Rear half of a small drone's camera pod, which tilts from level to straight down. Datum: the tilt axis, along x; y to the rear, z up.

- The front half meets it at y = 0. Half-widths there: 9.5 at z −9.2, 10.1 at 0.6, 12.6 at 9.1 and 9.5 at 12.2. Pilots for 1.4 mm screws are at (±6.7, −6.2).
- Two 6 mm trunnions enter along the axis, one from each side, from cheeks 17 mm across whose inner ribs bear on a flat at x ±10.2.
- A servo inside is 14.6 (x) by 6.2 (y) mm, z −3.1 to 10.4, centred on the axis, and gives 15 mN m.
- A ribbon 6 mm wide and three thin leads leave to the rear at all angles of tilt, and enter the hull 3 to 5 mm below the axis. For the look down, the front half's bottom has a notch about 8 mm wide that runs 4.5 mm forward from the seam.
- The hull stands 14.5 mm behind the axis.
- 200,000 a year.

With the seam on the tilt axis, each half carries half of both trunnion bores, and these need no side cores in the mould. The trunnions are pushed in from the sides once the pod is screwed shut. The bores are 6.2 mm, loose enough for a small servo.

The shell is ABS with 1.1 mm walls, drawn straight to the rear. If its sides kept the front half's outline all the way, the upper corners would be solid above and behind the side recesses, up to 3.3 mm thick; they would sink, and hold up the cooling. So the sides are cut back to x ±10.2 there too, but only from 1.1 mm behind the seam on: the rim that stays keeps the front half's outline. The cut has 0.7° of draft, which takes less than 0.04 mm off the sides where the cheeks' ribs pass. The shell is 12.3 mm deep, and its back is rounded to 12.6 mm about the axis, so the gap to the hull never falls below 1.9 mm.

The cables leave close to the axis, where they hardly move. A slot runs from just above the axis down through the bottom. It is 7.9 mm wide at the seam and narrows to 6.6 mm at the back, which leaves the ribbon 0.3 mm on each side. Together with the front half's notch it stays open behind the pod as it tilts.

Two inner ribs hold the servo's case from behind. The screws sit in deep wells with 1 mm under their heads, so short ones reach the front half. Round recesses in the sides, 17.5 mm across, carry this cut on through the rim to the seam, and so give the cheeks' ribs their flat above the axis. Below it the sides lie up to 0.4 mm further in where the ribs pass, so the ribs bear on the upper part only.

CAD program (FreeCAD, mm):

```python
"""Camera back."""

import math
import FreeCAD as App
import Part
from FreeCAD import Vector

WALL = 0.95
DRAFT = 1.0
SHUT_OFF = 3  # edges of openings where the mould's halves meet
WALL_DRAFT = 0.7  # tall polished walls
SCREW_HOLE = 1.6
HEAD_HOLE = 3.3
WELL_D = 5.4
COVER = 1
CAM_SECTION = [(9.5, -9.2, 1.2), (10.1, 0.6), (12.6, 9.1, 0.6), (9.5, 12.2, 0.6)]
CAM_BACK, CAM_SIDE, CAM_WALL, CAM_SCREW = 12.3, 10.2, 1.1, (6.7, -6.2)
CABLE_HALF = 4
CHEEK_D = 17
TRUNNION_D = 6
TRUNNION_PLAY = 0.2
SERVO_LONG, SERVO_WIDE, SERVO_HIGH, SERVO_END = 13.5, 6.2, 14.6, 3.1


def tan(degrees):
    return math.tan(math.radians(degrees))


def point(u, v, h, along):
    """u, v across the axis 'along' (z: x, y; y: x, z; x: y, z), and h on it."""
    return Vector(*{"z": (u, v, h), "y": (u, h, v), "x": (h, u, v)}[along])


def rect(u0, u1, v0, v1, r=0):
    return [(u0, v0, r), (u1, v0, r), (u1, v1, r), (u0, v1, r)]


def whole(half):
    """A symmetric outline from the corners on its + side."""
    return [*half, *((-c[0], *c[1:]) for c in reversed(half))]


def both(*solids):
    return [copy for s in solids for copy in (s, s.mirror(Vector(0, 0, 0), Vector(1, 0, 0)))]


def bends(corners, inset):
    """For each corner (u, v, radius) of an outline that is moved in by inset: the start, middle and end of its arc, or just its point if it is sharp."""
    spots = [Vector(c[0], c[1], 0) for c in corners]
    hand = math.copysign(1, sum(a.cross(b).z for a, b in zip(spots, spots[1:] + spots[:1])))
    out = []
    for k, spot in enumerate(spots):
        into = (spot - spots[k - 1]).normalize()
        away = (spots[(k + 1) % len(spots)] - spot).normalize()
        turn = math.atan2(into.cross(away).z, into.dot(away))
        left = Vector(-into.y, into.x, 0)
        tip = spot + (left + Vector(-away.y, away.x, 0)) * (hand * inset / (1 + into.dot(away)))
        r = corners[k][2] if len(corners[k]) > 2 else 0
        if not r:
            out.append([tip])
            continue
        r = max(r - inset * hand * math.copysign(1, turn), 0.1)
        reach = r * abs(math.tan(turn / 2))
        start, end = tip - into * reach, tip + away * reach
        centre = start + left * math.copysign(r, turn)
        out.append([start, centre + (tip - centre).normalize() * r, end])
    return out


def outline(corners, h, inset, along):
    """The closed wire of an outline at height h, moved in by inset."""
    ring = [[point(p.x, p.y, h, along) for p in bend] for bend in bends(corners, inset)]
    edges = []
    for k, bend in enumerate(ring):
        edges.append(Part.LineSegment(ring[k - 1][-1], bend[0]).toShape())
        if len(bend) == 3:
            edges.append(Part.Arc(*bend).toShape())
    return Part.Wire(edges)


def slab(corners, h0, h1, inset=0, draft=DRAFT, along="z"):
    """An outline drawn out from h0 to h1, narrowing by its draft."""
    start = outline(corners, h0, inset, along)
    end = outline(corners, h1, inset + abs(h1 - h0) * tan(draft), along)
    return Part.makeLoft([start, end], True, True)


def block(x0, x1, y0, y1, z0, z1):
    return Part.makeBox(x1 - x0, y1 - y0, z1 - z0, Vector(x0, y0, z0))


def peg(u, v, d, h0, h1, draft=DRAFT, along="z"):
    """A round boss or hole, d across at h0 and narrowing toward h1 by its draft."""
    base, axis, height = point(u, v, h0, along), point(0, 0, h1 - h0, along), abs(h1 - h0)
    if not draft:
        return Part.makeCylinder(d / 2, height, base, axis)
    return Part.makeCone(d / 2, d / 2 - height * tan(draft), height, base, axis)


def bore(u, v, d, h0, h1, along="z"):
    return peg(u, v, d, h0, h1, 0, along)


def camera_form(inset):
    """The back half of the pod, from the seam on the tilt axis to its end; inside, the walls stay clear of the cheeks' recesses."""
    form = slab(whole(CAM_SECTION), -inset, CAM_BACK - inset, inset, WALL_DRAFT, "y")
    if inset:
        form = form.common(slab(rect(-CAM_SIDE, CAM_SIDE, -20, 20), -inset, CAM_BACK, inset, WALL_DRAFT, "y"))
    return form.common(bore(0, 0, 2 * (CAM_BACK + 0.3 - inset), -20, 20, "x"))


def cheek_recess():
    return peg(0, 0, CHEEK_D + 0.5, 15, CAM_SIDE, along="x")


def side_cut():
    """Takes the swelling side back to the recess's depth behind a rim at the seam, so that the upper corner is no thicker than the walls"""
    return slab(rect(CAM_SIDE, 15, 0, 15), CAM_WALL, CAM_BACK + 1, draft=-WALL_DRAFT, along="y")


def servo_room(play):
    return block(-SERVO_HIGH / 2 - play, SERVO_HIGH / 2 + play, -SERVO_WIDE / 2 - play, SERVO_WIDE / 2 + play, -SERVO_END - play, SERVO_LONG - SERVO_END + play)


def servo_cradle():
    """Two ribs that hold the servo"""
    top = SERVO_LONG - SERVO_END
    rib = slab(rect(4.9, 6.1, -SERVO_END - 1.3, top + 1.2), CAM_BACK, 0.8, draft=0.6, along="y").common(camera_form(WALL / 2))
    return both(rib.cut(servo_room(0.03)))


def cable_slot():
    """Ribbon and servo leads leave the pod near its axis, through this slot as it looks ahead"""
    return slab(rect(-CABLE_HALF, CABLE_HALF, -15, 1.4), -1, CAM_BACK + 1, draft=SHUT_OFF, along="y")


shell = camera_form(0)
wells = peg(*CAM_SCREW, WELL_D, CAM_BACK + 1, 0, 0.6, "y").common(camera_form(WALL / 2))
shell = shell.cut(camera_form(CAM_WALL))
shell = shell.fuse(servo_cradle() + both(wells)).removeSplitter()
for tool in both(
    cheek_recess(),
    side_cut(),
    peg(*CAM_SCREW, HEAD_HOLE + 0.3, CAM_BACK + 1, COVER, 0.6, "y"),
    bore(*CAM_SCREW, SCREW_HOLE, 0, 2, "y"),
):
    shell = shell.cut(tool)
shell = shell.cut(bore(0, 0, TRUNNION_D + TRUNNION_PLAY, -15, 15, "x").cut(block(-7, 7, -9, 9, -9, 9)))
shell = shell.cut(cable_slot())

result = shell.removeSplitter()
Part.show(result)
```
